Rear half of the body of a 1.6 kg indoor toy robot; 20,000 a year. Datum: floor, body axis, front +y.

- Continues the front shell: 140 mm cylinder from z 43.5 to 135.5, half ball above, cone to 106 at z 13. Seam at y 0, gap 0.4; the front's tongue reaches y -1.8, 1.2 to 2.2 under the skin, and is left out from z 129 to 174.
- Base plate's edge: 51 radius, top at z 15.2.
- Front bosses, 2.05 pilots, at x ±48, z 78 and 135; a 2.4 thick frame ear lies between at 135.
- Frame boss, 1.75 pilot, at (-29.7, -27, 180.2).
- A hand-grip cup's bosses at (±38, -50, 117.8); grip opening 64 x 39, z 121 to 160, with a 1.7 lining.
- Snap-on cover, 2.05 thick, 0.3 proud, z 52 to 171.5, arched over each flank to z 131; four 8 wide hooks catch at x ±37, y -44, z 92 and 150.
- Clear a 36.3 radius ball at (0, -60, 32), 26 radius balls at (±85, 0, 158), 18.5 shafts there and a 29.5 neck.
- Reset pin at z 75.7.
- Carries 16 N at the grip.

Screws, hooks and seam can all face along y, so I let the shell draw straight back and mould it in ABS. The wall is 2.2 mm. Where the cover lies I sink the skin by 1.8 mm and step the inside in by as much as it takes to keep 2.0 mm of wall, so the recess thins the shell by only 0.2 mm.

Seven tubes run from the skin to the mating bosses: four for the front shell, one for the frame, two for the cup. Each ends in a 2.2 mm floor under the screw's head. The cover hides all but the frame's.

At the seam the inner half of the wall is cut back to y −2.0 for the front's tongue, except from z 129 to 173, behind the cover, where there is no tongue and the wall stays whole. A ledge inside the rim lies over the base plate. Ribs behind the recess form the hooks' ledges, with slots beside them for the hooks to pass. The grip's opening is 2.2 mm larger all round than the grip, which leaves 0.5 mm round the lining. A 3.2 mm hole takes the reset pin.

The part in CadQuery (millimetres):

```python
"""Rear shell."""

import math
import cadquery as cq

WALL = 2.2
DRAFT = 0.6  # degrees, on ribs, bosses and wells
SLOPE = math.tan(math.radians(DRAFT))
FLOOR = 2.2  # under a screw's head
SMALL = (2.5, 4.7)  # clearance and well of thread-forming screws for plastics
LARGE = (2.9, 6.0)
HOOK_T = 2.0
BARB = 0.8
NOTCH = 4.0
SIDES = (1, -1)
TORSO_R, DOME_Z = 70, 135.5
FLOOR_R, FLOOR_Z, CREASE_Z = 53, 13, 43.5
SEAM, LAP = 0.4, 1.8
RECESS = 1.8
LINED = RECESS + 2  # the shell's inside behind a panel
PANEL_TOP, PANEL_LOW = 171.5, 52
ARCH = [(42, 60), (40.3, 74), (37.5, 88), (33.7, 101), (28.4, 112.5), (22.5, 121), (13, 128), (0, 131)]  # y, z
PANEL_HOOKS, PANEL_CATCH, PANEL_HOOK_W = [(37, 92), (37, 150)], 44, 8  # x, z; y
GRIP = [(9, 158), (18, 152.3), (26.5, 143.2), (31.7, 133), (29.4, 126.8), (19, 123)]  # x, z
GRIP_TOP = 159.7
GRIP_LOW = 120.7
CUP_AT = cq.Vector(0, -74.5, 138)
CUP_EAR, CUP_EAR_ANGLE, CUP_EAR_Y = 43, -28, -50
RESET_Z, RESET_D = 75.7, 3.2
DOME_SCREW = (-29.7, -27, 180.2)
SHELL_X, SHELL_LOW_Z, SHELL_HIGH_Z, EAR_T = 48, 78, 135, 2.4  # shell screws
POD_R = 36.3
POD_Z = 32
REAR_POD_Y = -60
BASE_TOP = FLOOR_Z + WALL
LEDGE_R = 49
SHOULDER_X = 85
SHOULDER_Z = 158
BALL_R = 26
HUB_D = 18.5
NECK_R = 14.75
NECK_SHOULDER = 201


def box(x0, x1, y0, y1, z0, z1):
    return cq.Workplane("XY", origin=(x0, y0, z0)).box(x1 - x0, y1 - y0, z1 - z0, centered=False)


def pad(x0, x1, y0, y1, z0, z1):
    """A drafted rib or pocket: it has these sizes at y0, and grows toward y1."""
    w, length, h = abs(x1 - x0), y1 - y0, z1 - z0
    g = SLOPE * length
    return cq.Workplane("XY", origin=((x0 + x1) / 2, y0, (z0 + z1) / 2)).wedge(
        w, length, h, -g, -g, w + g, h + g, centered=(True, False, True)
    )


def peg(d, length, at):
    """A drafted pin or hole toward the rear, d across at its tip."""
    cone = cq.Solid.makeCone(d / 2, d / 2 + SLOPE * length, length, cq.Vector(*at), cq.Vector(0, -1, 0))
    return cq.Workplane(obj=cone)


def ball(r, at, seam):
    return cq.Workplane(cq.Plane(origin=at, xDir=seam, normal=(0, 0, 1))).sphere(r)


def keel(z):
    """What lies under a floor that is drafted up from the seam at y = 0."""
    return (
        cq.Workplane("YZ", origin=(-80, 0, 0))
        .polyline([(-80, z + 80 * SLOPE), (0, z), (80, z + 80 * SLOPE), (80, z - 10), (-80, z - 10)])
        .close()
        .extrude(160)
    )


def screw_well(body, tip, length, screw, room, wall=1.5):
    """A tube from its tip out to the skin, with a floor for the screw's head."""
    clear, well = screw
    x, y, z = tip
    return (
        body.union(peg(well + 2 * wall, length, tip).intersect(room))
        .cut(peg(well, length, (x, y - FLOOR, z)))
        .cut(cq.Workplane("XZ", origin=(x, y + 0.5, z)).circle(clear / 2).extrude(FLOOR + 1))
    )


def torso(inset=0):
    """Cone, drum and dome, less inset all round."""
    r, lean = TORSO_R - inset, (TORSO_R - FLOOR_R) / (CREASE_Z - FLOOR_Z)
    side, low = inset * math.hypot(1, lean), FLOOR_Z - 1 - abs(inset)
    return (
        cq.Workplane("XZ")
        .moveTo(0, low)
        .lineTo(FLOOR_R - side + lean * (low - FLOOR_Z), low)
        .lineTo(r, CREASE_Z + (side - inset) / lean)
        .lineTo(r, DOME_Z)
        .threePointArc((r * math.sqrt(0.5), DOME_Z + r * math.sqrt(0.5)), (0, DOME_Z + r))
        .close()
        .revolve(360, (0, 0), (0, 1))
    )


def panel_zone(grow=0):
    """What an orange panel covers of the torso's front."""
    arch = [(y - grow * y / ARCH[0][0], z - grow) for y, z in ARCH]
    far = TORSO_R + 2
    return (
        cq.Workplane("YZ", origin=(-90, 0, 0))
        .moveTo(*arch[0])
        .spline(arch[1:], includeCurrent=True)
        .lineTo(-3, arch[-1][1])
        .lineTo(-3, PANEL_TOP + grow)
        .lineTo(far, PANEL_TOP + grow + far * SLOPE)
        .lineTo(far, PANEL_LOW - grow)
        .close()
        .extrude(180)
    )


def grip_prism(grow, *ends):
    """The grip's outline, which opens outward by 1.5 degrees."""
    outline = [(0, GRIP_TOP), *GRIP, (0, GRIP_LOW), *((-x, z) for x, z in GRIP[::-1])]
    points = [cq.Vector(x, 0, z - CUP_AT.z) for x, z in outline]
    wires = []
    for y in ends:
        spread = grow - 0.026 * (y + TORSO_R - LINED)
        section = [cq.Vector(0, y, CUP_AT.z) + p + p.normalized() * spread for p in points]
        wires.append(cq.Wire.assembleEdges([cq.Edge.makeSpline(section, periodic=True)]))
    return cq.Workplane(obj=cq.Solid.makeLoft(wires, True))


def shell_half():
    """What both shells share, built as the front one."""
    shell = torso().cut(torso(WALL))
    shell = shell.union(torso(WALL - 0.6).cut(torso(LINED)).intersect(panel_zone(WALL)))
    shell = shell.cut(torso(-2).cut(torso(RECESS)).intersect(panel_zone(SEAM)))
    # Ledge over the base plate's edge
    ledge = (
        cq.Workplane("XZ")
        .polyline([
            (LEDGE_R, BASE_TOP + 0.3),
            (FLOOR_R, BASE_TOP + 0.1),
            (FLOOR_R + 1.6, BASE_TOP + 2.4),
            (LEDGE_R, BASE_TOP + 2),
        ])
        .close()
        .revolve(360, (0, 0), (0, 1))
    )
    shell = shell.union(ledge).cut(keel(FLOOR_Z)).cut(box(-150, 150, -150, SEAM / 2, -150, 250))
    # Catches for the panel's hooks
    w, y = PANEL_HOOK_W / 2, PANEL_CATCH
    room = torso(RECESS + 1)
    for x, z in PANEL_HOOKS:
        for s in SIDES:
            catch = pad(s * (x + 0.1 - BARB), s * (x + 1.6), y + 0.05, y + 20, z - w - 1.5, z + w + 1.5)
            shell = (
                shell.union(catch.intersect(room))
                .cut(pad(s * (x - HOOK_T - 1.3), s * (x + 0.1 - BARB), y, y + 22, z - w - 0.3, z + w + 0.3))
                .cut(pad(s * (x - 1.5), s * (x + 0.35), y + NOTCH - 1.4, y + 22, z - w - 0.3, z + w + 0.3))
            )
    return shell


def shell_screw_tips(side):
    return [(s * SHELL_X, side * y, z) for y, z in ((0, SHELL_LOW_Z), (EAR_T / 2 + 0.1, SHELL_HIGH_Z)) for s in SIDES]


def cup_ears():
    angle = math.radians(CUP_EAR_ANGLE)
    return [(s * CUP_EAR * math.cos(angle), CUP_EAR_Y, CUP_AT.z + CUP_EAR * math.sin(angle)) for s in SIDES]


room = torso(RECESS + 1)
shell = shell_half().rotate((0, 0, 0), (0, 0, 1), 180)

# Rebate of the lapped seam
rebate = torso(WALL / 2).intersect(box(-80, 80, -LAP - 0.2, 1, BASE_TOP + 3.7, 210))
shell = shell.cut(rebate.cut(panel_zone(WALL - 0.3)))

for tip in shell_screw_tips(-1):
    shell = screw_well(shell, tip, 58, LARGE, room)
shell = screw_well(shell, DOME_SCREW, 25, SMALL, torso(WALL / 2))
for tip in cup_ears():
    shell = screw_well(shell, tip, 12, SMALL, room)

# Grip and reset openings
shell = shell.cut(grip_prism(2.2, -80, -54))
shell = shell.cut(cq.Workplane("XZ", origin=(0, -TORSO_R + 10, RESET_Z)).circle(RESET_D / 2).extrude(12))

# Neck and shoulder openings
shell = shell.cut(cq.Workplane("XY", origin=(0, 0, NECK_SHOULDER - 8)).circle(NECK_R + 0.5).extrude(20))
for s in SIDES:
    shell = shell.cut(ball(BALL_R + 0.7, (s * SHOULDER_X, 0, SHOULDER_Z), (s, 0, 0)))
shell = shell.cut(
    cq.Workplane("YZ", origin=(-TORSO_R, 0, SHOULDER_Z)).circle((HUB_D + 1.5) / 2).extrude(2 * TORSO_R)
)

# Clearance for the rear pod
shell = shell.cut(ball(POD_R + 0.3, (0, REAR_POD_Y, POD_Z), (0, -1, 0)))

result = shell
```
